A hand lever has to pull and push two control cables together; design the drum it turns. One per machine, 100 a year. Distances are from the mounting plate's face, along the shaft.

- The plate is 8 mm thick, with a 14 mm bore for the shaft.
- A 6 mm index pin stands 5 mm out of the plate, at 27 mm radius, 30° below the horizontal on the side to which the cables leave.
- The case round the drum is bored 67 mm to a depth of 11, 58.6 mm to 26 and 22 mm to 30. It goes on after the cables and before the handle; a slot, open toward the plate, passes over the cables.
- The cables have 2 mm cores with 4.4 mm ball ends. They leave 26.4 mm above the shaft axis, at 14 and 22 mm.
- The handle is a 10 mm bar, its axis at 40 mm, reaching 120 mm. At the first stop, with the cables pulled in, it points away from them, 27° above the horizontal.

The cables need 46 mm of travel, with stops at 0, 16 and 46 mm. Each pulls back with up to 83 N. A cable must be replaceable whole.

Shaft, index disc, cable drum and handle neck are all round, so one turned piece of zinc-plated S235 replaces an assembly.

Two grooves, 2.5 mm wide with a 50.8 mm root, carry the cores at 26.4 mm radius. Travel of 46 mm then takes 46 / 26.4 rad = 100° of lever. The 66 mm disc has three 6.5 mm holes for the pin, at 0°, 35° and 100°. Two cables at 83 N make 4.4 N m, or about 160 N on the pin, and 37 N at the handle before friction.

Each ball end drops from the rim into a 4.6 mm seat, so no cable has to be threaded or cut; the case's bore keeps it in. The seats lie 105° round from where the cables leave, so 5° of wrap remains at the end of travel.

The handle passes through a 10.1 mm cross hole in the neck, and an M6 screw from the end holds it.

The model, in FreeCAD:

```python
"""Lever drum. Pulls and pushes both cables; the index pin holds it at three stops, and it is drawn at the first, with the cables pulled in.
The origin is on the shaft's axis at the plate's face; z points toward the handle, y up, and the cables leave toward +x."""

import math
import FreeCAD as App
import Part
from FreeCAD import Vector

Z = Vector(0, 0, 1)
LEAD = 0.5  # lead-in chamfer
LOCK_STROKE, LOCK_OVERTRAVEL = 44, 2  # travel at the cables' far ends, and what the drum adds to take up their lost motion
CORE_D = 2
NIPPLE_D = 4.4
INDEX_D = 6.5
LEVER_PLATE_T = 8
LEVER_D = 10
LEVER_REACH = 40
LEVER_ANGLE = 27
LEVER_SWING = 100
WIRE_R = round((LOCK_STROKE + LOCK_OVERTRAVEL) / math.radians(LEVER_SWING), 1)
WIRE_GROOVES, GROOVE_W, NIPPLE_ANGLE, INDEX_R, LEVER_STOPS = (14, 22), 2.5, 195, 27, (0, 35, LEVER_SWING)
INDEX_DISC_D, INDEX_DISC_T, DRUM_RIM, DRUM_ROOM, LEVER_JOURNAL, LEVER_NECK = 66, 10.5, 58, 26, 14, 22


def half_section(*corners):
    """Half the section of a turned piece, from corners (diameter, z) or (diameter, z, chamfer)."""
    points, outline = [Vector(c[0] / 2, 0, c[1]) for c in corners], []
    for k, (corner, p) in enumerate(zip(corners, points)):
        if len(corner) > 2:
            back, ahead = points[k - 1] - p, points[(k + 1) % len(points)] - p
            outline += [p + back * (corner[2] / back.Length), p + ahead * (corner[2] / ahead.Length)]
        else:
            outline.append(p)
    return Part.Face(Part.makePolygon(outline + outline[:1]))


def polar(r, angle, z=0):
    return Vector(r * math.cos(math.radians(angle)), r * math.sin(math.radians(angle)), z)


def drill(at, way, d, depth):
    return Part.makeCylinder(d / 2, depth, at, way)


INDEX_ANGLE, NIPPLE_SEAT = -30, NIPPLE_D + 0.2

root, top, w = round(2 * WIRE_R - CORE_D, 1), LEVER_REACH + 13, GROOVE_W / 2
journal, neck = LEVER_JOURNAL - 0.1, LEVER_NECK - 0.1
grooves = [c for z in WIRE_GROOVES for c in ((DRUM_RIM, z - w), (root, z - w), (root, z + w), (DRUM_RIM, z + w))]
part = half_section((0, -LEVER_PLATE_T), (journal, -LEVER_PLATE_T, LEAD), (journal, 0.2), (INDEX_DISC_D, 0.2, LEAD), (INDEX_DISC_D, INDEX_DISC_T, LEAD), (DRUM_RIM, INDEX_DISC_T),
                    *grooves, (DRUM_RIM, DRUM_ROOM - 0.2, LEAD), (neck, DRUM_ROOM - 0.2), (neck, top, 1), (0, top)).revolve(Vector(0, 0, 0), Z, 360)
for angle in LEVER_STOPS:
    part = part.cut(drill(polar(INDEX_R, INDEX_ANGLE + angle), Z, INDEX_D, 7))
way = polar(1, 180 - LEVER_ANGLE)
part = part.cut(drill(way * (LEVER_NECK / 2) + Z * LEVER_REACH, way * -1, LEVER_D + 0.1, LEVER_NECK))
part = part.cut(drill(Vector(0, 0, top), Z * -1, 6, 11))
for z in WIRE_GROOVES:  # each nipple drops into its seat from the rim
    part = part.cut(drill(polar(DRUM_RIM / 2, NIPPLE_ANGLE, z), polar(-1, NIPPLE_ANGLE), NIPPLE_SEAT, DRUM_RIM / 2 - WIRE_R + NIPPLE_SEAT / 2))

result = part.removeSplitter()
Part.show(result)
```
